In an outrunner drone motor this part joins the magnet ring to the shaft and the propeller adapter, and turns at up to 10,300 rpm with 0.2 N m and 8 N of lift. Heights count from the motor's seat: the steel ring (39 mm outside, 36 mm H7 bore) spans 8.5 to 21.5 mm and holds fourteen evenly spaced magnets, 5.5 mm wide and 9 mm high from its lower edge; the 4 mm h5 shaft has a shoulder at 25 mm; and the 19 mm adapter sits at 30.5 mm with three M2.5 screws at radius 5.9 mm, the first at 30°, entering 4 mm. The fixed windings, within 32 mm diameter, reach up to 19.5 mm and need cooling air; forty are needed a year.

The magnets run a fraction of a millimetre from the stator, so the ring's seat and the shaft's bore must be concentric. I turn both in one chucking from 6061-T6, which keeps the rotor light, then mill the openings and anodise it with both seats masked: a 10 µm film would narrow the bore by about 0.01 mm, and its press fit is only 0.02 mm.

A 36.08 mm spigot presses into the ring, and the 3.98 mm bore onto the shaft. The hub is 5.5 mm thick, which gives the adapter's screws their full 4 mm of thread.

Fourteen alternating magnets pull at each other while the glue sets. The spigot's lower edge therefore has fourteen notches, 5.65 mm wide and 2 mm deep: their flanks set the spacing and their floors the height, with no separate jig. Six 8 mm windows, open at the rim, let air out of the windings and leave spokes at least 6.5 mm wide. The crown's edge is rounded by 3 mm.

The model, in CadQuery:

```python
"""Motor bell."""

import cadquery as cq

FLUX_D = 39
FLUX_Z = 8.5
FLUX_H = 13
POLES = 14
MAGNET_H = 9
MAGNET_W = 5.5
COMB_H, COMB_GAP = 2, MAGNET_W + 0.15                                                # teeth that space the magnets
BELL_EDGE_Z, BELL_EDGE_R, BELL_TOP, BELL_TOP_D = 27.5, 3, 30.5, 20
BELL_FLOOR, BELL_BORE, SPIGOT_D, HUB_BORE = 25, 34, 36.08, 3.98
WINDOWS, WINDOW_R, WINDOW_W, WINDOW_Z = 6, 14.5, 8, 24.5
ADAPTER_R = 5.9
ADAPTER_SCREWS = 3
LEAD_IN = 0.3

r, spigot, rim_z, mouth_z, c = FLUX_D / 2, SPIGOT_D / 2, FLUX_Z + FLUX_H, FLUX_Z + MAGNET_H - COMB_H, LEAD_IN
bell = (
    cq.Workplane("XZ")
    .polyline([(HUB_BORE / 2 + c, BELL_FLOOR), (BELL_BORE / 2, BELL_FLOOR), (BELL_BORE / 2, mouth_z), (spigot - c, mouth_z),
               (spigot, mouth_z + c), (spigot, rim_z), (r, rim_z), (r, BELL_EDGE_Z), (BELL_TOP_D / 2, BELL_TOP),
               (HUB_BORE / 2 + c, BELL_TOP), (HUB_BORE / 2, BELL_TOP - c), (HUB_BORE / 2, BELL_FLOOR + c)])
    .close()
    .revolve(360, (0, 0, 0), (0, 1, 0))
    .edges("%CIRCLE")
    .edges(cq.selectors.NearestToPointSelector((0, 0, BELL_EDGE_Z)))
    .fillet(BELL_EDGE_R)
)

# A notch for each magnet: its flanks set the pitch, its floor the height
notches = (
    cq.Workplane("XY", origin=(0, 0, mouth_z))
    .polarArray(BELL_BORE / 2, 0, 360, POLES)
    .rect(3, COMB_GAP)
    .extrude(COMB_H)
)

# Cooling windows between six spokes
windows = (
    cq.Workplane("XY", origin=(0, 0, WINDOW_Z))
    .polarArray(WINDOW_R + WINDOW_W, 0, 360, WINDOWS)
    .slot2D(3 * WINDOW_W, WINDOW_W)
    .extrude(BELL_TOP - WINDOW_Z)
)

adapter_holes = (
    cq.Workplane("XY")
    .polarArray(ADAPTER_R, 30, 360, ADAPTER_SCREWS)
    .circle(1.25)
    .extrude(BELL_TOP)
)

result = bell.cut(notches).cut(windows).cut(adapter_holes)
```
